These sheets make up the 90 mm long stator of a six-pole servo motor; 180 go into each, so 900,000 are needed a year. The stack surrounds a 39 mm rotor with a gap of 0.5 mm, is shrunk into an aluminium bore of 72 H7 that reaches 100 °C, and shares with it a key 3 mm wide that lies from 33.8 to 36.8 mm from the axis. Nine coils of 32 turns of 0.8 mm wire fill 18 slots behind liners 0.25 mm thick, and the field is 0.85 T in the gap, 1.0 mWb a pole, at up to 375 Hz.

At 900,000 a year a progressive die is the obvious tool, cutting 0.5 mm M400-50A. Thinner sheet would lose less at 375 Hz but needs more pieces for the same stack.

The bore is 40 mm. Each of the 18 teeth gathers 6.98 mm of gap into 3.6 mm of iron, so it carries 0.85 × 6.98/3.6 = 1.65 T. Behind the slots 5.5 mm of iron remains, at about 0.5 mWb/(5.5 × 90 mm²) = 1.0 T. The teeth have parallel sides, so the slots widen outward and give the wire more room. Their mouths are 2.2 mm wide, enough to draw in 0.8 mm wire.

The outside is 72.1 mm (+0.09/0), which is 0.07 to 0.19 mm tight in the bore and keeps a little grip when hot. The key's slot and three weld notches lie over teeth, where the iron is deepest.

The model, in CadQuery:

```python
"""Lamination."""

import math
import cadquery as cq

BORE_D = 72
SHEET_T = 0.5
STATOR_D, STATOR_BORE = BORE_D + 0.1, 40  # shrink fit
STATOR_KEY_W = 3
STATOR_KEY_IN = 33.8
STATOR_KEY_TURN = 70
SLOTS, TOOTH_W, SLOT_MOUTH, SLOT_IN, SLOT_OUT, SLOT_R = 18, 3.6, 2.2, 21, 30.5, 1.2
WELD_NOTCHES, WELD_NOTCH_D = 3, 2
SLOT_PITCH = 360 / SLOTS


def tan(degrees):
    return math.tan(math.radians(degrees))


def slot_half_width(radius):
    return radius * tan(SLOT_PITCH / 2) - TOOTH_W / 2 / math.cos(math.radians(SLOT_PITCH / 2))


def slot_corners(start):
    """A slot along +x, between two teeth that each have parallel sides."""
    return [
        (start, -slot_half_width(start)),
        (SLOT_OUT, -slot_half_width(SLOT_OUT)),
        (SLOT_OUT, slot_half_width(SLOT_OUT)),
        (start, slot_half_width(start)),
    ]


mouth = (
    cq.Workplane("XY")
    .box(4, SLOT_MOUTH, SHEET_T, centered=(True, True, False))
    .translate((STATOR_BORE / 2, 0, 0))
)
slot = (
    cq.Workplane("XY")
    .polyline(slot_corners(SLOT_IN))
    .close()
    .extrude(SHEET_T)
    .edges("|Z and >X")
    .fillet(SLOT_R)
    .union(mouth)
)
key = (
    cq.Workplane("XY")
    .box(STATOR_KEY_W, STATOR_KEY_W, SHEET_T, centered=(False, True, False))
    .translate((STATOR_KEY_IN, 0, 0))
    .rotate((0, 0, 0), (0, 0, 1), STATOR_KEY_TURN)
)

sheet = cq.Workplane("XY").circle(STATOR_D / 2).circle(STATOR_BORE / 2).extrude(SHEET_T)
for i in range(SLOTS):
    sheet = sheet.cut(slot.rotate((0, 0, 0), (0, 0, 1), i * SLOT_PITCH))
sheet = (
    sheet.polarArray(STATOR_D / 2, SLOT_PITCH / 2, 360, WELD_NOTCHES)
    .circle(WELD_NOTCH_D / 2)
    .cutBlind(SHEET_T)
    .cut(key)
)

result = sheet
```
